We need a right-hand propeller for a ducted underwater thruster, 35 a year. It must push well ahead and usefully astern.

Measure from the closed rear face of the motor's rotating cup, positive toward the nose. The cup is 33.4 mm in diameter and 18 long, with two M3 threads in that face, 9 mm off the axis. A fixed hub of 40 mm diameter begins at +19.5. A hollow tail cone, also 40 mm, begins at -3. The duct's bore is 78 mm.

Peak torque is 0.48 N m at 3,500 rpm; reckon with 50 N of thrust. At a working thrust of 16 N the motor should stay below its rated 0.25 N m. Fresh and salt water with some grit.

Torque sets the pitch. At 65 mm, 16 N asks 16 x 65 / 2π = 166 N mm, about 0.23 N m with blade drag, so the motor stays within its rating.

The propeller is a cup that slides over the motor, 40 mm outside to continue the hub and the tail cone, with 1 mm gaps to both. Its bore is 33.8 mm and its floor 2 mm. Two M3 screws carry the torque: 0.48 N m / 18 mm = 27 N each.

Three blades reach 76 mm, which leaves 1 mm to the duct. They stand at 27 degrees at the hub and 15 at the tip, and their chord grows from about 24 to 30 mm. The section has a flat rear face and an arched front, with both edges 0.8 mm thick, so it also works in reverse.

At the root 17 N a blade acts some 10 mm out, on about 17 mm³ at the arched face: 10 MPa. Printed PA12 carries that, and a twisted blade needs no tooling.

CAD program (CadQuery, mm):

```python
"""Right propeller."""

import math
import cadquery as cq

CLEAR = {2: 2.4, 2.2: 2.6, 2.5: 2.7, 2.9: 3.2, 3: 3.4, 3.5: 4, 4: 4.5, 4.2: 4.5, 5: 5.5, 6: 6.6}
HUB_R = 20
HUB_BACK = 21
ROTOR_D = 33.4
ROTOR_BACK = 1.5
PROP_D, PROP_BACK, PROP_SCREW_R, BLADES, BLADE_Z, BLADE_PITCH = 76, -0.5, 9, 3, 8, 65
BLADE_ROWS, BLADE_EDGE = ((14, 20, 3.2), (22, 25, 2.8), (30, 29, 2.4), (38.5, 30, 2)), 0.8  # radius, chord, thickness


def profile(*points):
    """Half a section about z, as (radius, z)."""
    return cq.Workplane("XZ").polyline(points).close()


def blade_section(plane, chord, thickness):
    """A cambered foil: flat face, arched back, thin edges."""
    low = -thickness / 2
    return (
        plane.moveTo(-chord / 2, low + BLADE_EDGE)
        .lineTo(-chord / 2, low)
        .lineTo(chord / 2, low)
        .lineTo(chord / 2, low + BLADE_EDGE)
        .threePointArc((0, -low), (-chord / 2, low + BLADE_EDGE))
        .close()
        .val()
    )


def make_propeller(hand):
    """Three blades of constant pitch on a cup that slides over the rotor; hand is 1 or -1.

    z points toward the nose, and the motor cup's rear face lies at z = 1.5.
    """
    sections = []
    for radius, chord, thickness in BLADE_ROWS:
        angle = hand * math.degrees(math.atan(BLADE_PITCH / (2 * math.pi * max(radius, HUB_R))))
        plane = cq.Workplane("YZ", origin=(radius, 0, BLADE_Z)).transformed(rotate=(0, 0, angle))
        sections.append(blade_section(plane, chord, thickness))
    blade = cq.Workplane(obj=cq.Solid.makeLoft(sections)).intersect(
        cq.Workplane("XY").circle(PROP_D / 2).extrude(30, both=True)
    )

    propeller = cq.Workplane("XY", origin=(0, 0, PROP_BACK)).circle(HUB_R).extrude(HUB_BACK - 1 - PROP_BACK)
    for i in range(BLADES):
        propeller = propeller.union(blade.rotate((0, 0, 0), (0, 0, 1), i * 360 / BLADES))

    cup = profile(
        (0, ROTOR_BACK),
        (ROTOR_D / 2 + 0.2, ROTOR_BACK),
        (ROTOR_D / 2 + 0.2, HUB_BACK - 1.6),
        (ROTOR_D / 2 + 1.8, HUB_BACK),
        (0, HUB_BACK),
    ).revolve(360, (0, 0, 0), (0, 1, 0))
    screws = (
        cq.Workplane("XY")
        .polarArray(PROP_SCREW_R, 0, 360, 2)
        .circle(CLEAR[3] / 2)
        .extrude(HUB_BACK, both=True)
    )
    return propeller.cut(cup).cut(screws)


result = make_propeller(1)
```
